Customers change tools on our cylinders and want each tool back in the same place. A loose sleeve round the fixing screw should locate it.

The cylinder's plate and the tool each have a 9 H7 seat, 2.1 mm deep, concentric with an M6 screw. With the joint plane as datum, the seats run from -2.1 to +2.1 mm. The two faces must close fully, and the sleeve must go in and out by hand. It may have to carry a 180 N side load alone. Expect -20 to 80 °C, and handling without oil. Four go with every cylinder, so 16,000 a year.

A plain ring does this job. I turn it from 303 stainless bar, which needs no coating that could alter the fit and does not rust when handled dry.

The outside is 8.98 mm, just under the 9 mm seat, so it slides in by hand with little play. This needs the outside turned to 9 f7, which is 8.972 to 8.987 mm: the play in the H7 seat is then 0.013 to 0.043 mm. The two seats offer 4.2 mm of depth. A length of 4 mm leaves 0.2 mm free, and the joint closes on its faces, not on the sleeve. I allow the length +0/-0.1 mm, so the faces still close if both seats come out 0.1 mm shallow.

The 6.4 mm bore clears the M6 screw, which then only clamps. About 1.3 mm of wall remains. In shear, one sleeve carries 180 N over 31 mm², or 6 MPa.

Both outer edges have a 0.3 mm chamfer to start the sleeve in its seat, and either end can go in first.

The part in FreeCAD (millimetres):

```python
"""Small centring sleeve. One end lies on z = 0; the joint plane crosses it at half its length, about z = 2."""

import FreeCAD as App
import Part
from FreeCAD import Vector

SLEEVES = {6: (9, 6.4, 4, 2.1), 8: (12, 10.3, 5, 2.6)}
SLEEVE_PLAY, SLEEVE_CHAMFER = 0.02, 0.3
FIX_THREAD = 6
size = FIX_THREAD

outside, bore, length, _ = SLEEVES[size]
sleeve = Part.makeCylinder((outside - SLEEVE_PLAY) / 2, length)
sleeve = sleeve.makeChamfer(SLEEVE_CHAMFER, [e for e in sleeve.Edges if isinstance(e.Curve, Part.Circle)])
sleeve = sleeve.cut(Part.makeCylinder(bore / 2, length + 2, Vector(0, 0, -1)))

result = sleeve
Part.show(result)
```
